The right-hand hinge arm joins a centrifuge's lid to a pivot below the deck. It swings 100 degrees and must stop the lid there. All sizes are from the pivot, a 4 mm pin lying across the machine, with the lid shut. Two lid bosses face down 30 mm above it, 10.75 mm inboard of the arm's plane: one over the pin, one 24 mm ahead. The deck's underside is 9 mm up, its top 12 mm up, and its rear edge 9 mm behind. The arm drops in through a deck slot 4.5 mm wide, from 31 mm ahead to 5 mm behind. A drip pocket below has its floor 45 mm down. Nylon washers 9 mm across squeeze the arm for 0.4 N m of friction. Someone may push the open lid back with 40 N, 287 mm out, shared by two arms. Splashes and ethanol reach it. 4,000 a year of this hand.

The arm has to pass a narrow slot, reach round the deck's rear edge when open, and stop against the deck. A flat profile with one fold does this, so I laser-cut it from 2.5 mm sheet, which leaves 1 mm each side in the slot. Stainless 304 stands the splashes.

The hook is concentric with the pin, from 16 to 30 mm radius. The deck's rear edge lies √(9² + 12²) = 15 mm from the pin, so the hook clears it at every angle, and its outside still passes the slot.

The tail reaches 40 mm. The slot ends 31 mm ahead of the pin, so the tail's last 8 mm or so meet solid deck at 100 degrees. Each arm takes 20 N × 287 mm = 5.7 N m there, and the tail presses with about 150 N.

The eye is 10 mm across, to cover the washers. The tab folds inboard under the bosses, and its 3.8 mm holes keep 5 mm away from the bend.

The model, in CadQuery:

```python
"""Right hinge arm."""

import cadquery as cq

DECK_Z = 222
WALL = 3
ARM_T = 2.5
OPEN = 100
PIN_Z = 210
EYE_D = 4.1
EYE_R, NECK_R, TAIL = 5, (16, 30), 40
TAB_Z, TAB_W, TAB_Y, TAB_HOLE_X, TAB_HOLES, TAB_HOLE_D = 30, 18, (-30, 6), 12, (-24, 0), 3.8
UNDER = DECK_Z - WALL


def plate(*corners):
    """A polygon seen from the side, as thick as the arm; a third number rounds its corner."""
    body = cq.Workplane("YZ").polyline([c[:2] for c in corners]).close().extrude(ARM_T / 2, both=True)
    for y, z, *radius in corners:
        if radius:
            body = body.edges(cq.selectors.NearestToPointSelector((0, y, z))).fillet(radius[0])
    return body


def arm_side(top):
    """The hinge arm with the lid shut, up to height top. Its tail lies against the deck when the lid is open."""
    stop = UNDER - PIN_Z
    neck = (
        cq.Workplane("YZ")
        .circle(NECK_R[1])
        .circle(NECK_R[0])
        .extrude(ARM_T / 2, both=True)
        .intersect(plate((0, 0), (0, 21), (-40, 21), (-40, -40), (-4, -40)))
    )
    tail = plate(
        (0, -EYE_R), (0, EYE_R), (-16, EYE_R + 1, 6), (-7, 17), (-20, 15), (-20, stop), (-TAIL, stop, 1), (-TAIL, stop - 6, 2)
    ).rotate((0, 0, 0), (1, 0, 0), OPEN)
    eye = cq.Workplane("YZ").circle(EYE_R).extrude(ARM_T / 2, both=True)
    root = plate((TAB_Y[0], 20, 2), (TAB_Y[1], 20, 2), (TAB_Y[1], top), (TAB_Y[0], top))
    return neck.union(tail).union(eye).union(root)


x, bend = ARM_T / 2, TAB_Z - 2 * ARM_T
tab_mid = (TAB_Y[0] + TAB_Y[1]) / 2

tab = (
    cq.Workplane("XZ", origin=(0, TAB_Y[0], 0))
    .polyline([(x, bend), (x, TAB_Z), (x - TAB_W, TAB_Z), (x - TAB_W, TAB_Z - ARM_T), (-x, TAB_Z - ARM_T), (-x, bend)])
    .close()
    .extrude(-(TAB_Y[1] - TAB_Y[0]))
    .edges(cq.selectors.NearestToPointSelector((x, tab_mid, TAB_Z)))
    .fillet(2 * ARM_T - 0.01)
    .edges(cq.selectors.NearestToPointSelector((-x, tab_mid, TAB_Z - ARM_T)))
    .fillet(ARM_T - 0.01)
)
tab_holes = (
    cq.Workplane("XY", origin=(0, 0, TAB_Z))
    .pushPoints([(x - TAB_HOLE_X, y) for y in TAB_HOLES])
    .circle(TAB_HOLE_D / 2)
    .extrude(-ARM_T)
)
pin_hole = cq.Workplane("YZ").circle(EYE_D / 2).extrude(ARM_T / 2, both=True)

result = arm_side(bend).union(tab).cut(tab_holes).cut(pin_hole)
```
